Behind the drone's rear cross beam sits the power board, in a bay that must stay dry under a hose. The housing forms its roof, back and flanks; design its floor and front wall.

Datum: the beam's rear face, underside and middle.
- M4 threads stand 3 mm proud of the beam: 47 mm up at ±66 and ±130 mm, 86 mm up at ±66 mm.
- Lead bundles need 28 mm holes 83 mm up at ±98 mm, and an 89 × 15 mm slot 116.5 mm up.
- Board: 220 × 52 mm, middle 35 mm back; fixings at its corners (±105, ±21 mm) and on its midline (0, ±37 mm).
- Housing inside: 373 mm wide at the floor and 368 at the roof, back wall 69 mm behind the beam but 66.5 mm within ±68 mm of the middle, rear corners bevelled from 25 mm back to ±145 mm. Roof at the front wall: 136 mm up within ±80 mm of the middle, climbing to about 149 beyond ±92 mm; it falls rearward at about 43°. Lower edge: 4 mm up.
- Housing's screws: two M4, through its back wall 29 mm up at ±126 mm. Each needs a bracket on the floor, held by two 3.2 mm rivets, 41 and 52 mm back.

A seal round the free edges needs a gap of about 3.6 mm. Board and leads weigh 1 kg; allow 3 g. 300 a year.

Two sheets would meet in a joint that has to be sealed. One sheet of 2 mm 5052, cut by laser and folded once along the front, has none, and its single outline gives the edge seal an unbroken run.

The floor is 366 mm wide and ends 65.5 mm behind the beam, 63 mm in the middle, with bevelled rear corners, so the seal finds about 3.5 mm at the flanks and at the back. The front wall rises 136 mm from the floor's underside, itself 7 mm up, narrows to 361 mm at its top as the housing does, and drops 12 mm in the middle where the roof is lower. From its top rear edge, square to the sloping roof, the gap is about 3.4 mm.

Six 4.6 mm holes meet the beam's threads. The lead holes are cut full size for split rubber seals. Seven 3.4 mm holes carry the board; the three on its midline support it where the heavy leads pull.

A 12 mm hole takes a membrane vent, so that the closed bay can breathe. Four rivet holes near the back hold brackets for the housing's screws. At 3 g the load is only 30 N, close to the fold.

The model, in FreeCAD:

```python
"""Tail floor. The part's z = 0 is the floor's underside, 7 mm above the beam's underside; y runs from the aircraft's middle, with the beam's rear face at 308.
The constants give heights in the aircraft, where the beam's underside is at 441."""

import math
import FreeCAD as App
import Part
from FreeCAD import Vector

REAR_Z = 480
CROSS_Y = 280
CROSS_W = 56
LEAD_D = 28
LEAD_X = 98
LEAD_Z = 44  # from REAR_Z
TRAY_SCREWS = [(-130, 8), (130, 8), (-66, 8), (66, 8), (-66, 47), (66, 47)]  # x and z on the cross beam, z from REAR_Z
COVER_WALL = 2.5
NOSE_DRAFT = 1.5
TRAY_T = 2
TRAY_BEND = 2.5
TRAY_OFF = 3
BAY_VENT_D = 12
TAB_UP = 20
TAB_RIVETS = (-28, -17)
POP_RIVET_HOLE = 3.4
BOARD_HOLE = 5
TAIL_BOTTOM = 445
TAIL_REAR = 380
FLOOR_Z, FLOOR_SCREWS, FLOOR_VENT = 448, (-126, 126), (158, 330)
FLOOR_PLAN, TAIL_BULKHEAD = [(183, 331.5, 5), (144, 373.5, 5), (73, 373.5), (69, 371)], [(180.5, 584, 4), (93.5, 584, 5), (82.5, 572, 5)]  # (x, y) and (x, z)
BATTERY_LEAD_Z = 557.5
BATTERY_SLOT = (15, 74)
POWER_BOARD_AT = (0, 343)
POWER_BOARD = (220, 52)
BOARD_POSTS = (-37, 0, 37)


def tan(degrees):
    return math.tan(math.radians(degrees))


def four(x, y):
    return [(x, y), (-x, y), (-x, -y), (x, -y)]


def outline(corners):
    """A face through corners (u, v) or (u, v, radius)."""
    points = [Vector(c[0], c[1], 0) for c in corners]
    bends = []
    for i, (u, v, *radius) in enumerate(corners):
        corner = points[i]
        if not radius:
            bends.append((corner, None, corner))
            continue
        r = radius[0]
        back = (points[i - 1] - corner).normalize()
        ahead = (points[(i + 1) % len(points)] - corner).normalize()
        half = back.getAngle(ahead) / 2
        start = corner + back * (r / math.tan(half))
        middle = corner + (back + ahead).normalize() * (r / math.sin(half) - r)
        end = corner + ahead * (r / math.tan(half))
        bends.append((start, middle, end))
    edges = []
    for i, (start, middle, end) in enumerate(bends):
        edges.append(Part.makeLine(bends[i - 1][2], start))
        if middle is not None:
            edges.append(Part.Arc(start, middle, end).toShape())
    return Part.Face(Part.Wire(edges))


def mirrored(half):
    """An outline from its corners on the +u side."""
    return half + [(-c[0], *c[1:]) for c in half[::-1] if c[0]]


def opening(x, y, d, length=0):
    """The face of a round hole, or of a slot whose centres lie length apart."""
    r, h = d / 2, length / 2
    if not length:
        return Part.Face(Part.Wire(Part.makeCircle(r, Vector(x, y, 0))))
    a, b = Vector(x + h, y - r, 0), Vector(x + h, y + r, 0)
    c, e = Vector(x - h, y + r, 0), Vector(x - h, y - r, 0)
    return Part.Face(Part.Wire([
        Part.Arc(a, Vector(x + h + r, y, 0), b).toShape(),
        Part.makeLine(b, c),
        Part.Arc(c, Vector(x - h - r, y, 0), e).toShape(),
        Part.makeLine(e, a),
    ]))


def sheet(corners, holes, thickness):
    """A flat sheet with openings, from z = 0 to thickness."""
    way = Vector(0, 0, thickness)
    return outline(corners).extrude(way).cut([opening(*hole).extrude(way) for hole in holes])


TAIL_LEAN = math.degrees(math.atan2(2, 530 - TAIL_BOTTOM))
TRAY_FACE, BEND_OUT = CROSS_Y + CROSS_W / 2 + TRAY_OFF, TRAY_BEND + TRAY_T


def tab_rivets():
    """The rivets of the brackets behind the rear cover's screws."""
    screw_z = FLOOR_Z + TRAY_T + TAB_UP
    wall_y = TAIL_REAR - 0.5 - COVER_WALL - (screw_z - TAIL_BOTTOM) * tan(TAIL_LEAN) + TAB_UP * tan(NOSE_DRAFT)
    return [(x, wall_y + y) for x in FLOOR_SCREWS for y in TAB_RIVETS]


def board_holes(centre, size, posts=()):
    return [(centre[0] + x, centre[1] + y) for x, y in four(size[0] / 2 - BOARD_HOLE, size[1] / 2 - BOARD_HOLE) + [(x, 0) for x in posts]]


FLOOR_EDGE = FLOOR_PLAN[0][0]
FLOOR_OUTLINE = mirrored([(FLOOR_EDGE, TRAY_FACE + BEND_OUT), *FLOOR_PLAN])
FLOOR_HOLES = [*((x, y, 3.4) for x, y in board_holes(POWER_BOARD_AT, POWER_BOARD, BOARD_POSTS)), (*FLOOR_VENT, BAY_VENT_D), *((x, y, POP_RIVET_HOLE) for x, y in tab_rivets())]

# The flange that is screwed to the cross beam and fills the cover's section, as (x, z)
BULKHEAD_OUTLINE = mirrored([(FLOOR_EDGE, BEND_OUT), *((x, up - FLOOR_Z, radius) for x, up, radius in TAIL_BULKHEAD)])
BULKHEAD_HOLES = [
    *((x, REAR_Z + up - FLOOR_Z, 4.6) for x, up in TRAY_SCREWS),
    *((side * LEAD_X, REAR_Z + LEAD_Z - FLOOR_Z, LEAD_D) for side in (-1, 1)),
    (0, BATTERY_LEAD_Z - FLOOR_Z, *BATTERY_SLOT),
]


def make_tail_floor():
    floor = sheet(FLOOR_OUTLINE, FLOOR_HOLES, TRAY_T)

    y = TRAY_FACE + BEND_OUT
    edge = Part.Face(Part.makePolygon([
        Vector(-FLOOR_EDGE, y, 0),
        Vector(FLOOR_EDGE, y, 0),
        Vector(FLOOR_EDGE, y, TRAY_T),
        Vector(-FLOOR_EDGE, y, TRAY_T),
        Vector(-FLOOR_EDGE, y, 0),
    ]))
    bend = edge.revolve(Vector(0, y, BEND_OUT), Vector(-1, 0, 0), 90)

    bulkhead = sheet(BULKHEAD_OUTLINE, BULKHEAD_HOLES, -TRAY_T)
    bulkhead.Placement = App.Placement(Vector(0, TRAY_FACE, 0), App.Rotation(Vector(1, 0, 0), 90))

    return floor.multiFuse([bend, bulkhead]).removeSplitter()


result = make_tail_floor()
Part.show(result)
```
